The thumb of a right prosthetic hand swings by hand through 68°, from facing the fingers to lying at the side. Your part carries it. Datum: the wrist plate's rear centre; X to the fingertips, Z out of the palm, mm.

It bolts to the wrist plate's front face, x 3.5, with two M3 × 10 screws at y ±5.5, z 16.5; the plate is 3.5 thick. The swing axis runs along X at y −16, z 16.5. The thumb's hub, 9.6 wide, and its friction washer fill x 10.7 to 26. The pin is 5 in diameter, with a 7 mm head between x 5.7 and 10.7. Springs on its front end, from x 31.6, squeeze the stack with 600 N.

On the hub's +Y flank act a 3 mm detent ball under an M4 screw (x 17.6, z 16.5), a 3 mm Hall sensor (x 23, z 16.5) and an M3 adjusting screw (x 14.3, z 22.7). At the side position, 40 N at 68 mm from the axis must meet a solid stop. A rubber gaiter round the thumb's root covers the part, and rolls down for setting the adjusting screw. 500 a year.

Two lugs on a spine make the plainest fork for the hub. I mill it from 7075, as the bores must line up and 500 a year is few.

The rear lug is 5 mm thick, from x 5.5 to 10.5, and bored 7 mm, so the pin's head runs in it and bears on the hub. The springs then squeeze hub and washer against the front lug alone, 5.6 mm thick, and don't bend the fork. The spine is 11.3 mm wide, enough for the threads and the bore of detent, sensor and adjusting screw, which all enter from +Y. A small boss raises the metal round the adjusting screw.

For the stop, the rear lug grows a shoulder that the hub's flank meets flat, 3 to 10.5 mm from the axis. The load is 40 N × 68 mm = 2.7 Nm, or about 400 N at the shoulder's middle. On some 18 mm² that is 22 MPa.

CAD program (CadQuery, mm):

```python
"""Right thumb mount."""

import math
import cadquery as cq

SWING_Y = -16
SWING_Z = 16.5
SWING_RANGE = 68
SWING_PIN = 5
SWING_HEAD = 7
HUB_R = 4.8
MOUNT_LUGS, MOUNT_HALF, SPINE, MOUNT_FOOT, MOUNT_TAPPED = (5.5, 10.5, 26, 31.6), 4.5, (-10.7, 0.6), (9, 12), (7.4, 8.4)
SWING_DETENT_X = 17.6
HALL_X = 23
HALL_D = 3
ADJUST_X, ADJUST_Z, ADJUST_BOSS = 14.3, 22.7, (17, -3.8, 25.3)  # set with a stubby key, the gaiter rolled down
STOP_REACH, STOP_END, LUG_SPAN = (3, 10.5), 13.1, (9.8, 23.5)  # along the flank from the swing axis; the shoulder's end; the lug's underside and top
PLATE_T = 3.5
MOUNT_SCREWS = ((-5.5, SWING_Z), (5.5, SWING_Z))
TAP_DRILL = {2: 1.6, 2.5: 2.05, 3: 2.5, 4: 3.3}


def swung(point, angle, about=(0, 0)):
    c, s = math.cos(math.radians(angle)), math.sin(math.radians(angle))
    return about[0] + c * point[0] - s * point[1], about[1] + s * point[0] + c * point[1]


def outline(workplane, *corners):
    """A polygon through (x, y), or (x, y, r) where the corner is rounded."""
    points, ends = [cq.Vector(*c[:2]) for c in corners], []
    for corner, a, p, b in zip(corners, points[-1:] + points, points, points[1:] + points[:1]):
        u, v = (a - p).normalized(), (b - p).normalized()
        back = corner[2] / math.tan(u.getAngle(v) / 2) if len(corner) > 2 else 0
        ends.append((p + u * back, p + v * back))
    path = workplane.moveTo(ends[0][1].x, ends[0][1].y)
    for start, end in ends[1:] + ends[:1]:
        path = path.lineTo(start.x, start.y)
        if (end - start).Length > 1e-6:
            path = path.tangentArcPoint((end.x, end.y), relative=False)
    return path.close()


def level(z):
    return cq.Workplane("XY", origin=(0, 0, z))


def across(x):
    return cq.Workplane("YZ", origin=(x, 0, 0))


STOP_FACE = [swung((-HUB_R, reach), SWING_RANGE, (SWING_Y, SWING_Z)) for reach in STOP_REACH]  # y and z of the shoulder's inner and outer edge

rear, rear_in, front_in, front = MOUNT_LUGS
low, high, ((inner, _), (tip, _)) = SWING_Z - MOUNT_HALF - 0.6, SWING_Z + MOUNT_HALF, STOP_FACE
(boss_end, boss_side, boss_top), relief, (keel, crown) = ADJUST_BOSS, SPINE[0] + 1.5, LUG_SPAN
heel = ((rear + 2.5, tip, 2), (rear, inner, 4))  # clear of the gaiter

plan = (
    (PLATE_T, MOUNT_FOOT[0]),
    (MOUNT_FOOT[1], MOUNT_FOOT[0]),
    (MOUNT_FOOT[1], SPINE[1], 2.2),
    (front, SPINE[1], 2),
    (front, SWING_Y - MOUNT_HALF),
    (front_in, SWING_Y - MOUNT_HALF),
    (front_in, relief, 2.05),
    (front_in - 3.2, relief, 2.05),
    (front_in - 5.4, SPINE[0]),
    (rear_in + 5.2, SPINE[0]),
    (rear_in + 3.2, relief, 2.05),
    (rear_in, relief, 2.05),
    (rear_in, inner, 2.05),
    (STOP_END, inner),
    (STOP_END, tip, 1),
    *heel,
    (rear, SPINE[0] - 1, 2.05),
    (PLATE_T, SPINE[0] + 1),
)
mount = outline(level(low), *plan).extrude(high - low)

lug = outline(level(keel), (rear_in, boss_side), (rear_in, tip), *heel, (rear, boss_side)).extrude(crown - keel)
shelf = outline(
    level(high),
    (boss_end, boss_side),
    (boss_end, relief),
    (rear_in, relief, 2.05),
    (rear_in, SWING_Y),
    (rear, SWING_Y),
    (rear, boss_side),
).extrude(crown - high)
boss = level(crown).moveTo(rear_in + 1.2, relief).lineTo(boss_end, relief).lineTo(boss_end, boss_side).lineTo(rear_in + 1.2, boss_side).close().extrude(boss_top - crown)
mount = mount.union(lug).union(shelf).union(boss)

swept = [swung(corner, SWING_RANGE, (SWING_Y, SWING_Z)) for corner in ((-HUB_R, 0), (HUB_R, 0), (HUB_R, 15), (-HUB_R, 15))]
mount = mount.cut(across(rear_in).polyline(swept).close().extrude(STOP_END + 1 - rear_in))

corners = (
    (SWING_Y, crown + 1),
    (SWING_Y, crown),
    (tip, crown, 6),
    (tip, low + 1),
    (inner - 3, keel),
    (inner - 3, keel - 1),
    (tip - 1, keel - 1),
    (tip - 1, crown + 1),
)
mount = mount.cut(outline(across(0), *corners).extrude(STOP_END + 1))

mount = mount.cut(across(front).center(SWING_Y, SWING_Z).circle(SWING_PIN / 2).extrude(-40))
mount = mount.cut(across(PLATE_T).center(SWING_Y, SWING_Z).circle(SWING_HEAD / 2).extrude(rear_in + 1 - PLATE_T))

tapped, clear = MOUNT_SCREWS
thread, drilled = MOUNT_TAPPED
drill_r = TAP_DRILL[3] / 2
drill = (
    cq.Workplane("XY", origin=(PLATE_T, *tapped))
    .polyline([(0, 0), (0, drill_r), (drilled, drill_r), (drilled + drill_r / math.tan(math.radians(59)), 0)])
    .close()
    .revolve(360, (0, 0), (1, 0))
)
mount = mount.cut(drill)
mount = mount.cut(across(PLATE_T).center(*tapped).circle(3 / 2).extrude(thread))
mount = mount.cut(across(PLATE_T).center(*clear).circle(3 / 2).extrude(MOUNT_FOOT[1] - PLATE_T))

for d, x, z, depth in (
    (TAP_DRILL[4], SWING_DETENT_X, SWING_Z, 12),
    (4, SWING_DETENT_X, SWING_Z, 7),
    (HALL_D + 0.1, HALL_X, SWING_Z, 12),
    (3, ADJUST_X, ADJUST_Z, 12),
):
    mount = mount.cut(cq.Workplane("XZ", origin=(x, SPINE[1], z)).circle(d / 2).extrude(depth))

result = mount
```
